- Keeps the top eye of a wheel damper at its distance from the upright that carries it.
- Measured from the upright's rear face: the damper's axis is at 15, and its eye, a round of 12 along that axis with two flats 9.8 apart for the bolt, is centred there. Each flat is 6.9 wide.
- Both sit on a bolt with a 4.96 shoulder that reaches to 20, where a nut tightens against the end of the shoulder.
- The damper's spring collar is 28 across and must not touch the upright.
- The eye swings about 8° in all and must stay free.
- The damper's force of up to 500 N goes through the bolt. Sideways the eye pushes with 50 N at most.
- Outdoors, in wet grass.
- Yearly need: 160.

The eye's near face is at 15 - 4.9 = 10.1 from the upright. A ring 10 long fills that gap and leaves 0.1 of play on each side of the eye, so the nut can be tightened fully while the eye still swings. At this distance the 28 mm collar clears the upright by 1 mm. A longer ring would only add to the lever that bends the bolt.

The bore of 5.1 slips over the shoulder. An outside diameter of 9 overhangs the eye's flat by about 1 on either side, and about 29 mm² of the face inside its chamfer bear on the flat; 50 N on that is about 1.7 MPa, so strength asks for nothing. I turn it from 6061 bar in one chucking and part it off, with its outer edges broken by 0.4. Anodising keeps it from corroding beside the steel bolt.

The part in CadQuery (millimetres):

```python
"""Damper spacer."""

import cadquery as cq

outside = 9
bore = 5.1
length = 10
edge = 0.4

result = (
    cq.Workplane("XY")
    .circle(outside / 2)
    .extrude(length)
    .edges("%CIRCLE")
    .chamfer(edge)
    .faces(">Z")
    .workplane()
    .hole(bore)
)
```
